- Upper shell of a drone's satellite receiver, 49.5 mm across. Datum: centre of the seam with the lower shell, z up, angles from +x.
- Lower shell: 46.7 mm inside at the seam and 46.5 mm at 1 mm below it; the two must centre on each other.
- Circuit board, 42.6 mm across and 1 mm thick: top face at z = 0, with holes at 18 mm radius at 30°, 150° and 270°. Tapping screws, 2.2 mm, come up through them and end at z = 4.4. The shell must hold the board down.
- Antenna on the board: 25 x 25 x 4 mm, central; it needs to see the sky through the shell.
- At 210° and 330°: button and light, 3 mm wide. A flange on each, 5 mm wide, lies behind the wall, from 21.7 to 23 mm radius and from z = 0.2 to 1.8. At 90°: a lead bush with a 5.4 mm neck on the seam.
- Sun and dry outdoor air; 500 a year.

Radio must pass and sunlight must not embrittle it, so the shell is ASA, not metal. It is injection moulded with a 1.4 mm wall.

It rises 7.5 mm above the seam, which leaves about 2 mm over the antenna's middle and 0.8 mm over its corners. Three bosses run from the roof down to z = 0 and press the board in place. Their pilot holes are 4.9 mm deep, so the screws do not bottom. The bosses narrow toward the seam, so they leave the mould.

Six small ribs reach 1 mm below the seam and centre it in the lower shell with about 0.16 mm of play each way, at their tips. They replace a stepped rim, which would halve the thin wall. Each rib's upper part is larger than its tip, so that it leaves the mould: it reaches in to 21.88 mm radius and is 1.25 mm wide at its root, and at z = 0.5, where the tip begins, it still stands 0.07 mm farther in and 0.03 mm wider on each side. With 0.2 mm less reach and 0.1 mm less width, the tip would stand out there by 0.13 mm, and by 0.02 mm on each side, and catch.

Two notches, 3.4 mm wide, give button and light 0.2 mm each side. Beside them the wall curves in and, left plain, would overlap the upper corners of the flanges by 0.1 mm, so the button could bind. The inside therefore has a recess at each notch, 5.4 mm wide, from the seam up to z = 2 and out to 23.3 mm radius at its corners. It gives the flange 0.15 mm in front and 0.2 mm above and on each side; 1.1 mm of wall remains. The half-round for the lead is 5.1 mm across, so it squeezes the bush. The top has a 0.3 mm deep dimple at 90°.

The part in build123d (millimetres):

```python
"""Puck top."""

import functools
import math
from build123d import *

TAPPING_PILOT = 1.75
PUCK_D = 49.5
PUCK_WALL = 1.4
PUCK_BELOW = 6
PUCK_ABOVE = 7.5
PUCK_SCREW_R, PUCK_SCREW_ANGLES, PUCK_LENS_ANGLES, LENS_W, LENS_SPAN = 18, (30, 150, 270), (210, 330), 3, (-2.5, 5.4)
DIMPLE_AT, DIMPLE_D, DIMPLE_DEPTH = (0, 18), 4.5, 0.3
GPS_T = 1
GPS_Z = -1
LENS_AT = 21.7
LENS_PLAY = 0.2
BUSH_NECK = 5.4
BUSH_SQUEEZE = 0.3
BOSS_D = 4.4
BOSS_PILOT = 4.9
DRAFT = 1
UP = (Align.CENTER, Align.CENTER, Align.MIN)


def polar(radius, angle):
    return radius * math.cos(math.radians(angle)), radius * math.sin(math.radians(angle))


PUCK_SCREWS = [polar(PUCK_SCREW_R, a) for a in PUCK_SCREW_ANGLES]


def outline(corners):
    """A polygon of corners (x, y) or (x, y, radius)."""
    with BuildSketch() as sketch:
        with BuildLine():
            Polyline([c[:2] for c in corners], close=True)
        make_face()
        for x, y, radius in (c for c in corners if len(c) > 2 and c[2]):
            fillet(sketch.vertices().sort_by_distance((x, y, 0))[0], radius)
    face = sketch.face()
    return face if face.normal_at().Z > 0 else -face


def turned(corners, mode=Mode.ADD):
    """Revolves a profile of (radius, z) about the z axis."""
    with BuildSketch(Plane.XZ) as section:
        add(outline(corners))
    revolve(section.sketch, Axis.Z, mode=mode)


def pegs(places, diameter, z_from, z_to, mode=Mode.ADD):
    with Locations([(x, y, min(z_from, z_to)) for x, y in places]):
        Cylinder(diameter / 2, abs(z_to - z_from), align=UP, mode=mode)


def cored(places, diameter, z_from, z_to, mode=Mode.ADD):
    """Moulded bosses and pilot holes, which narrow from z_from on."""
    with BuildSketch(Plane.XY.offset(z_from)) as sketch:
        with Locations(places):
            Circle(diameter / 2)
    extrude(sketch.sketch, z_to - z_from, taper=0.6, mode=mode)


@functools.cache
def puck_body(inset=0):
    """The whole puck about its seam, or the room inside it."""
    r, top, bottom = PUCK_D / 2 - inset, PUCK_ABOVE - inset, inset - PUCK_BELOW
    with BuildPart() as body:
        turned([(0, bottom), (14.5 - inset * 0.15, bottom, 6 - inset), (r - 0.1, bottom + 3 - inset * 0.25, 3.4 - inset), (r, 0),
                (r - 0.1, top - 2.3 + inset * 0.15, 5.8 - inset), (8, top, 50 - inset), (0, top)])
    return body.part


def puck_notches():
    """The openings in the seam for the two lenses and the lead."""
    with BuildPart() as notches:
        for reach, z_from, z_to in ((4, LENS_SPAN[0] - LENS_PLAY, 0), (PUCK_D / 2 - LENS_AT, 0, PUCK_ABOVE)):
            with Locations([Rot(0, 0, a) * Pos(PUCK_D / 2, 0, z_from) for a in PUCK_LENS_ANGLES]):
                Box(2 * reach, LENS_W + 2 * LENS_PLAY, z_to - z_from, align=UP)
        with Locations((0, PUCK_D / 2, 0)):
            Cylinder((BUSH_NECK - BUSH_SQUEEZE) / 2, 8, rotation=(90, 0, 0))
    return notches.part


def boss_roots(shell, reach):
    """The edges in which a shell's bosses meet its inside, within reach of their screws."""
    room = puck_body(PUCK_WALL).shell()
    near = [e for e in shell.edges() if abs((e @ 0.5).Z) > 0.5 and min(math.dist(tuple(e @ 0.5)[:2], at) for at in PUCK_SCREWS) < reach]
    return [e for e in near if all(room.distance_to(e @ t) < 0.001 for t in (0.1, 0.5, 0.9))]


inner = PUCK_D / 2 - PUCK_WALL
with BuildPart() as shell:
    add(puck_body())
    split(bisect_by=Plane.XY, keep=Keep.TOP)
    add(puck_body(PUCK_WALL), mode=Mode.SUBTRACT)
    with BuildPart():
        cored(PUCK_SCREWS, BOSS_D + 0.2, PUCK_ABOVE, GPS_Z + GPS_T)
        # six ribs locate it in the bottom shell; their upper parts are larger than the tips, to leave the mould
        for middle, width, breadth, z_from, z_to in ((inner - 0.3, 2.2, 1.3, 5, 0), (inner - 0.7, 1.1, 1.09, 0.5, -1)):
            with BuildSketch(Plane.XY.offset(z_from)):
                with Locations([Rot(0, 0, a + s * 30) * Pos(middle - 0.1, 0) for a in PUCK_SCREW_ANGLES for s in (-1, 1)]):
                    Rectangle(width, breadth)
            extrude(amount=z_to - z_from, taper=DRAFT)
        add(puck_body(PUCK_WALL / 2), mode=Mode.INTERSECT)
    fillet(boss_roots(shell, 2.5), 0.5)
    with BuildPart(mode=Mode.SUBTRACT) as pilots:
        cored(PUCK_SCREWS, TAPPING_PILOT + 0.05, 0, BOSS_PILOT)
        fillet(pilots.edges().group_by(Axis.Z)[-1], 0.4)
    add(puck_notches(), mode=Mode.SUBTRACT)
    with Locations([Rot(0, 0, a) * Pos(LENS_AT, 0) for a in PUCK_LENS_ANGLES]):  # recesses for the lenses' flanges
        Box(1.45, LENS_W + 2 + 2 * LENS_PLAY, 1.8 + LENS_PLAY, align=(Align.MIN, Align.CENTER, Align.MIN), mode=Mode.SUBTRACT)
    with BuildPart(mode=Mode.SUBTRACT):
        pegs([DIMPLE_AT], DIMPLE_D, 0, PUCK_ABOVE)
        add(puck_body(DIMPLE_DEPTH), mode=Mode.SUBTRACT)

result = shell.part
```
